On the side of a robot's turret, a flat steel plate 3 mm thick covers a four-sided cable opening and must stay tight when the machine is hosed down. From the opening's lower rear corner, its corners are at (0, 0), (137, 0), (108, 63) and (0, 63) mm, rounded 20, 16, 12 and 16; a rebate 5 mm wide and 2 mm deep runs round it, and the plate has only four M4 screws, at (-3, -3), (142, -3), (102, 79) and (-4, 66). Design the seal that lies in the rebate, for 400 machines a year.

The lower screws are 145 mm apart, and a 3 mm plate bends between them if the seal pushes back hard. That rules out solid rubber. Closed-cell foam seals at a low pressure, so the plate stays flat on the metal round the rebate.

I take it 3 mm thick. In the 2 mm rebate it is squeezed by a third, which leaves enough travel for a slightly bowed plate. Foam gives up volume as it is pressed, so it can nearly fill its rebate. The frame is 4.7 mm wide: its window matches the opening, and its outside stays 0.3 mm clear of the rebate's wall, so it goes in without buckling.

All four screws lie outside it, so there are no holes to seal. The frame is cut from sheet on a steel-rule die, with the rounded corners of the opening, which also keep the narrow strip from tearing there.

CAD program (CadQuery, mm):

```python
"""Side gasket. x points forward, y up and z out of the turret, from the rebate's floor. The origin is the middle of the cable hole
in the plate, 71 mm ahead of the opening's lower rear corner and 39 mm above it."""

import cadquery as cq

REBATE_W = 5
GASKET_PLAY = 0.3
SIDE_FOAM_T = 3
SIDE_ROOM = [(-117, 207, 20), (20, 207, 16), (-9, 270, 12), (-117, 270, 16)]
CONDUIT_AT = (-46, 246)


def rounded(block, by=0):
    """Rounds the upright edges at the room's corners, with radii larger by the given amount."""
    for x, y, radius in SIDE_ROOM:
        corner = cq.selectors.NearestToPointSelector((x, y, SIDE_FOAM_T / 2))
        block = block.edges("|Z").edges(corner).fillet(radius + by)
    return block


def gasket(thick):
    """A flat gasket."""
    points = [(x, y) for x, y, _ in SIDE_ROOM]
    width = REBATE_W - GASKET_PLAY
    edge = cq.Workplane("XY").polyline(points).close().offset2D(width, "intersection").extrude(thick)
    window = cq.Workplane("XY").polyline(points).close().extrude(thick)
    return rounded(edge, width).cut(rounded(window))


result = gasket(SIDE_FOAM_T).translate((-CONDUIT_AT[0], -CONDUIT_AT[1], 0))
```
